- Floor plate of a 1 kg indoor model rover; one a year.
- Datum: centre line x 0, y rearward. Units stand 30 mm above the floor.
- M3 screws pass at: mast foot (−6.35,−5.5), (19.05,−5.5); caster (±20,20); deck (33,38.5), (33,104), (−35,105); motor brackets (±32.7,51), (±32.7,83); servo stands (−60.5,24.5), (−50.5,24.5), (38.5,18.5), (38.5,28.5), (53,112), (63,112), (−37,122), (−37,132).
- M3 threads, from below: battery tray (±21,33.6), (±21,112.4); skid (±11,132); sensor (−12,0).
- 2.2 mm tapping screws: controller holder, 7 mm up, (−17.2,43), (−17.2,73), (6.4,43), (6.4,73); power board, 3 mm up, (−27,111.5), (−27,130.5), (37,111.5), (37,130.5).
- Rear stand feet, 20 mm wide, end at y 107 and x −32; keep them square.
- Motors with brackets fill x ±40.7 to ±61.5, y 35 to 103, through floor level; at y 67 the head of each motor's lower screw reaches further in, to x ±38.3.
- Tyres start at x ±71.5.
- Battery plug, 8.3 × 7.8 mm, passes at (47,129).
- Worst loads: the rover hangs by the mast foot when picked up, 9.6 N acting 72 mm behind those two screws; a press on the rover puts 18 N upward on one tyre, 49 mm outboard of its bracket's screws. The bracket is 48 mm long.

One plate with this many stand-offs, made once, is a print. I use PETG for toughness and print it on its underside with the bosses upright. It is 4 mm thick, the length of an M3 heat-set insert, so the seven threads get their full depth.

Each motor gets an open notch from x 38, y 34 to 104, 1 mm longer than the motor at each end. That leaves a neck 76 mm wide, with 6 mm radii in the corners. When the rover hangs by the mast foot, the plate there sees 9.6 × 72 = 690 N mm. Even the 22 mm of plate between those two screw holes would carry that alone at about 12 MPa. The 18 N at a tyre makes 18 × 49 = 880 N mm, but over the bracket's 48 mm that is only about 7 MPa.

The controller holder stands on 6 mm bosses and the power board on 5 mm ones, all with 1.9 mm pilots. A fence 2 mm high, 0.1 mm from the toe of each rear stand, squares it while the screws are tightened. A window of 11 × 10 mm passes the battery plug.

The model, in FreeCAD:

```python
"""Base. Green floor plate, with the bosses of the board holder and the power board. z = 0 is its underside, 26 mm above the floor."""

import FreeCAD as App
import Part
from FreeCAD import Vector

X, Y, Z = Vector(1, 0, 0), Vector(0, 1, 0), Vector(0, 0, 1)
PITCH = 12.7
CROSS_FOOT_ROW, CROSS_BOLTS = -5.5, (-PITCH / 2, 1.5 * PITCH)
M3_HOLE = 3.4
SMALL_PILOT = 1.9
BASE_TOP, BASE_T = 30, 4
BASE_UNDER = BASE_TOP - BASE_T
BASE_FRONT, NOSE_X, SHOULDER = -14, 50, (66, 14)
BASE_REAR, REAR_X = 137, 68
NOTCH_X, NOTCH_Y, NOTCH_R = 38, (34, 104), 6  # room for the gearmotors
BOSS_D = 6
SUPPLY_WINDOW, SUPPLY_WINDOW_SIZE = (47, 129), (11, 10)  # lets the cell pack's plug through
INSERT_D = 4  # M3 heat-set inserts, as long as the base is thick
FENCE_SIZE, FENCE_PLAY = (2, 18, 2), 0.1  # squares the foot of each rear stand
AXLE_Y = 87
MOTOR_X = 61.5
MOTOR_T = 18.8
MOTOR_BOLT = 20
MOTOR_WEB = (48, 16)
MOTOR_FOOT_W = 16
MOTOR_FOOT_HOLE = 10
CASTER_Y = 20
CASTER_SPAN = 40
GROUND_EYE = 12
EYE_Y = 0
GROUND_AT = (-GROUND_EYE, EYE_Y)
CELL_D, CELL_L, PACK_ROWS, PACK_WRAP, PACK_Y = 17, 28.5, 4, 0.2, 73  # 2/3 A cells, two to a row
PACK_SIZE = (2 * CELL_L + 1, PACK_ROWS * CELL_D + 2 * PACK_WRAP, CELL_D + 2 * PACK_WRAP)
TRAY_PLAY = 0.2
TRAY_POST_D = 10
TRAY_POST_X = 21
SKID_Y = 132
SKID_SPAN = 22
FLANGE_Z = 26.5
FLANGE_HOLES = (48, 10)
STAND_FOOT = 15.5
STAND_FOOT_HOLE = 10.5
LEVERS = {"left": (Vector(-55.5, 40.5, 92), -Y), "right": (Vector(22.5, 23.5, 72), X),
          "flag": (Vector(58, 96, 79), Y), "panel": (Vector(-21, 127, 79), -X)}
CHIP_AT = (45, 16.4)
HOLDER_BOSS = 6
HOLDER_SCREWS = [(x, y) for x in (24, 54) for y in (CHIP_AT[1], 40)]  # between the rows of solder tails
DECK_POSTS = ((33, 38.5), (33, 104), (-35, 105))
LOWER_UNO = Vector(-33.6, 97, 43)
POWER_AT, POWER_SIZE = Vector(-30, 108.5, 33), (70, 25)
POWER_HOLES = [(x, y) for x in (3, POWER_SIZE[0] - 3) for y in (3, POWER_SIZE[1] - 3)]


def block(xs, ys, zs):
    """A box between two values on each axis."""
    size = [abs(b - a) for a, b in (xs, ys, zs)]
    return Part.makeBox(*size, Vector(min(xs), min(ys), min(zs)))


def rounds(d, zs, spots):
    """Upright bosses, or holes, between two heights."""
    return [Part.makeCylinder(d / 2, zs[1] - zs[0], Vector(x, y, zs[0])) for x, y in spots]


def about(size, middle=0):
    return middle - size / 2, middle + size / 2


def beside(name, y, out):
    """A point off a servo's axis, y to its side and out along its output."""
    at, along = LEVERS[name]
    return at + along.cross(Z) * y + along * out


def uprights(shape):
    return [e for e in shape.Edges if e.BoundBox.ZLength > BASE_T / 2]


SIDES = {"left": -1, "right": 1}
MOTOR_FEET = [(s * (MOTOR_X - MOTOR_T - MOTOR_FOOT_HOLE), y) for s in SIDES.values()
              for y in about(MOTOR_WEB[0] - MOTOR_FOOT_W, AXLE_Y - MOTOR_BOLT)]
STAND_FEET = {name: [beside(name, y, FLANGE_Z - STAND_FOOT_HOLE) for y in about(FLANGE_HOLES[1])] for name in LEVERS}
CASTER_BOLTS = [(x, CASTER_Y) for x in about(CASTER_SPAN)]
TRAY_POSTS = [(x, y) for x in about(2 * TRAY_POST_X) for y in about(PACK_SIZE[1] + 2 * TRAY_PLAY + TRAY_POST_D)]
TRAY_BOLTS = [(x, PACK_Y + y) for x, y in TRAY_POSTS]
SKID_BOLTS = [(x, SKID_Y) for x in about(SKID_SPAN)]
INSERTS = [*TRAY_BOLTS, *SKID_BOLTS, GROUND_AT]

half = [(NOSE_X, BASE_FRONT), SHOULDER, (SHOULDER[0], NOTCH_Y[0]), (NOTCH_X, NOTCH_Y[0]), (NOTCH_X, NOTCH_Y[1]), (REAR_X, NOTCH_Y[1]), (REAR_X, BASE_REAR)]
bolts = [*((x, CROSS_FOOT_ROW) for x in CROSS_BOLTS), *CASTER_BOLTS, *DECK_POSTS,
         *((p.x, p.y) for feet in STAND_FEET.values() for p in feet), *MOTOR_FEET]

outline = [Vector(x, y, 0) for x, y in [*half, *((-x, y) for x, y in half[::-1])]]
base = Part.Face(Part.makePolygon(outline + outline[:1])).extrude(Vector(0, 0, BASE_T))
base = base.makeFillet(1, [e for e in uprights(base) if abs(e.CenterOfMass.x) > NOTCH_X + 1])
base = base.makeFillet(NOTCH_R, [e for e in uprights(base) if abs(e.CenterOfMass.x) < NOTCH_X + 1])

added, holes = [], []
holder_spots = [(LOWER_UNO.x + y, LOWER_UNO.y - x) for x, y in HOLDER_SCREWS]
power_spots = [(POWER_AT.x + x, POWER_AT.y + y) for x, y in POWER_HOLES]
for spots, top, d in ((holder_spots, LOWER_UNO.z - HOLDER_BOSS, BOSS_D), (power_spots, POWER_AT.z, BOSS_D - 1)):
    added += rounds(d, (BASE_T, top - BASE_UNDER), spots)
    holes += rounds(SMALL_PILOT, (0, top - BASE_UNDER), spots)

toe, (thick, long, high) = FLANGE_Z - STAND_FOOT - FENCE_PLAY, FENCE_SIZE
for name in ("flag", "panel"):
    a, b = beside(name, -long / 2, toe - thick), beside(name, long / 2, toe)
    added.append(block((a.x, b.x), (a.y, b.y), (BASE_T, BASE_T + high)))

holes += rounds(M3_HOLE, (0, BASE_T), bolts)
holes += rounds(INSERT_D, (0, BASE_T), INSERTS)
window = block(about(SUPPLY_WINDOW_SIZE[0], SUPPLY_WINDOW[0]), about(SUPPLY_WINDOW_SIZE[1], SUPPLY_WINDOW[1]), (0, BASE_T))
holes.append(window.makeFillet(1.5, uprights(window)))

result = base.fuse(added).removeSplitter().cut(holes)
Part.show(result)
```
